- Job: drives an air cylinder of 63 mm bore both ways, at up to 10 bar and 600 mm/s.
- End stops: two soft rings, faces 183 mm apart, for a stroke of 160 mm. Each gives up to 1.2 mm in a hard stop, when about 6,000 N comes through the rod.
- Datum: front stop's face, measured rearward with the piston resting there.
- Front cap: a 24 mm nose reaches to 11.5 mm.
- Cylinder wall: 65 mm wide as far as 5 mm, then a cone, 63 mm from 7.75 mm on. Air enters through the wide part, up to 4.5 mm.
- Rod: 16 mm, with a 10 mm tail, an M10 nut behind (20 N m) and a 10 x 1.5 O-ring at the shoulder.
- Rings to carry: seal 63 x 53 x 4.25, split guide ring 63 x 60 x 4, split magnet 60 x 52 x 4.
- Quantity: 1,500 a year.

Stops 183 mm apart and a stroke of 160 mm leave a piston 23 mm long. I turn it from 6061-T6 bar, which is light and doesn't disturb the magnet's field. Outside, grooves and bore are cut in one chucking, so they run true.

The first 6 mm is 60 mm in diameter and leaves the air inlet open at the end of the stroke. The magnet sits in that part. The guide ring's groove starts at 8 mm, just inside the 63 mm bore, and the seal's at 13.75 mm. The rear edge is a 20° cone over which the seal is stretched on.

A 28 mm recess, 13.5 mm deep, takes the cap's nose with 2 mm to spare, or 0.8 mm in a hard stop. Its floor is 9.5 mm thick and sits on the rod's shoulder. The nut's 10 kN and a hard stop's 6 kN put at most 240 MPa on that 67 mm² ring; 6061-T6 yields at about 275. A 12.4 mm step houses the O-ring.

The part in FreeCAD (millimetres):

```python
"""Piston. z = 0 is the front face. The grooves take magnet, guide ring and seal."""

import math
import FreeCAD as App
import Part
from FreeCAD import Vector

BORE, STROKE = 63, 160
EDGE = 0.3
LEAD = 0.5  # lead-in of seats and spigots
LEAD_ANGLE = 30
RAMP_ANGLE = 20  # of the cones that a seal is pushed over
M10 = (10, 1.5, 8.5)
BODY_L = 221
SEAT_D = 65
PISTON_D, PISTON_NOSE_D = 62, 60  # the nose leaves the front airway open
PISTON_RECESS_D = 28  # takes the front cap's nose
GROOVE_PLAY = 0.25
MAGNET_AT, MAGNET_BORE, MAGNET_T = 2, 52, 4
RING_AT = 8
RING_W = 4
RING_T = 1.5
RING_PLAY = 0.2
SEAL_AT, SEAL_BORE, SEAL_W = 13.75, 53, 4.25
SMALL_O_D, SMALL_O_W = 12.4, 2.2  # its room under the rod's shoulder
WALL = 13  # from each end of the body to its cap's inner face
CAP_SINK = 0.5  # keeps the caps under the body's end faces
BARB_H = 4
ROD_BUSH_L = 15
WELL = 7
WIPER_LIP = 1.5
GLAND_W = 5
GLAND_WALL = 1.5
BUFFER_H = 6
LEAD_SLOPE = 1 / math.tan(math.radians(LEAD_ANGLE))
LEAD_L = LEAD * LEAD_SLOPE
RAMP_SLOPE = 1 / math.tan(math.radians(RAMP_ANGLE))
PISTON_Y = WALL + BUFFER_H + STROKE
PISTON_L = BODY_L - WALL - BUFFER_H - PISTON_Y
CAP_T = WALL - CAP_SINK
GLAND_Y = WELL + WIPER_LIP
ROD_BUSH_Y = GLAND_Y + GLAND_W + GLAND_WALL
FRONT_CAP_L = ROD_BUSH_Y + ROD_BUSH_L
PISTON_RECESS = FRONT_CAP_L - CAP_T - BARB_H
RING_BORE = BORE - RING_PLAY - 2 * RING_T


def half_section(points):
    """The section of a round piece or hole, from (radius, z) corners."""
    corners = [Vector(r, 0, z) for r, z in points]
    return Part.Face(Part.makePolygon(corners + corners[:1]))


def groove_sections(grooves):
    """Outside grooves, each from its root diameter, lower z and width."""
    return [half_section([(root / 2, z), (SEAT_D, z), (SEAT_D, z + width), (root / 2, z + width)])
            for root, z, width in grooves]


def revolve(section):
    return section.revolve(Vector(0, 0, 0), Vector(0, 0, 1), 360)


PISTON_FRONT = [(PISTON_NOSE_D / 2 - LEAD, 0), (PISTON_NOSE_D / 2, LEAD_L), (PISTON_NOSE_D / 2, MAGNET_AT + MAGNET_T), (PISTON_D / 2, MAGNET_AT + MAGNET_T)]
PISTON_BACK = [(PISTON_D / 2, PISTON_L - 2 * LEAD * RAMP_SLOPE), (PISTON_D / 2 - 2 * LEAD, PISTON_L)]  # the seal is stretched on over this cone
PISTON_HOLLOW = [(PISTON_RECESS_D / 2 + EDGE, 0), (PISTON_RECESS_D / 2, EDGE), (PISTON_RECESS_D / 2, PISTON_RECESS),
                 (SMALL_O_D / 2 + EDGE, PISTON_RECESS), (SMALL_O_D / 2, PISTON_RECESS + EDGE * LEAD_SLOPE), (SMALL_O_D / 2, PISTON_RECESS + SMALL_O_W)]
PISTON_GROOVES = [(root, z, width + GROOVE_PLAY) for root, z, width in ((MAGNET_BORE, MAGNET_AT, MAGNET_T), (RING_BORE, RING_AT, RING_W), (SEAL_BORE, SEAL_AT, SEAL_W))]

piston = revolve(half_section([(0, 0), *PISTON_FRONT, *PISTON_BACK, (0, PISTON_L)]))
for section in groove_sections(PISTON_GROOVES):
    piston = piston.cut(revolve(section))
piston = piston.cut(revolve(half_section([(0, 0), *PISTON_HOLLOW, (0, PISTON_RECESS + SMALL_O_W)])))
piston = piston.cut(Part.makeCylinder(M10[0] / 2, PISTON_L))
piston = piston.cut(Part.makeCone(M10[0] / 2, M10[0] / 2 + EDGE, EDGE, Vector(0, 0, PISTON_L - EDGE)))

result = piston.removeSplitter()
Part.show(result)
```
